Two of these plates close the ends of a box-shaped carriage on a camera robot, and take the wheel jacks that lift the 610 kg rig off its rails. Measured from the carriage's middle and the floor, the 6 mm side plates meet its inner face with their outsides at ±320 mm, from 245 to 398 mm up, and a sloping 4 mm cover rests on its top edge. Two jack mounts lie on the outer face, centred at ±238 mm and 321 mm up, each with four clearance holes for M10 at 68 mm across and 112 mm up; their keys stand 28 mm out. On one of the two plates, 12 mm drive hangers also stand against the inner face, 40 mm to one side of the middle and 116 mm to the other. On uneven floors two jacks may carry everything, 3 kN each. Twelve a year.

The plate has to close the box and hold the jacks, so I let one thickness do both. It is a plain rectangle, 640 × 153 mm, laser cut from 10 mm 5052-H32, which welds to the sides, the cover and the hangers.

Ten millimetres gives each M10 screw a full diameter of thread in the plate itself, so no nuts or inserts are needed. The jack's 3 kN acts at its wheel, which stands further out than the key's 28 mm. With the wheel 100 mm out, it pulls the screws of one row with 3,000 × 100 / 112 / 2 = 1,340 N each. That is still little for such a thread, but not for the plate. If the nearer side plate takes it all, the plate is twisted with 3 × 3,000 × 100 / (153 × 10²) = 59 MPa, and 5052 beside a weld yields in shear at about 45 MPa. So 10 mm will do only for a jack whose wheel stands within 50 mm, at 29 MPa; for 100 mm the plate must be 15 mm thick, at 26 MPa. The jack's reach has to be known before the plate is made.

The eight holes lie at least 20 mm from the edges, centre to edge, which keeps them away from the welds. The plate spans the full width and covers the ends of the side plates, so the corner seams are reached from outside. Both ends get the same holes, and the hangers need none, so one cut file serves both.

CAD program (FreeCAD, mm):

```python
"""Carriage end: x from the carriage's middle, y up from the floor, outer face on z = 0."""

import FreeCAD as App
import Part
from FreeCAD import Vector

SIDES = (1, -1)
PLATE = 10


def grid(dx, dy, x=0, y=0):
    """The corners of a rectangle about (x, y)."""
    return [Vector(x + a, y + b, 0) for a in (-dx / 2, dx / 2) for b in (-dy / 2, dy / 2)]


BASE_HALF = 320
BASE_LOW = 245
EAVE_Z = 398
JACK_X = 238
JACK_Z = 321
JACK_SCREWS = [at for s in SIDES for at in grid(68, 112, s * JACK_X, JACK_Z)]

end = Part.makeBox(2 * BASE_HALF, EAVE_Z - BASE_LOW, PLATE, Vector(-BASE_HALF, BASE_LOW, -PLATE))
end = end.cut([Part.makeCylinder(10 / 2, PLATE, at, Vector(0, 0, -1)) for at in JACK_SCREWS])

result = end
Part.show(result)
```
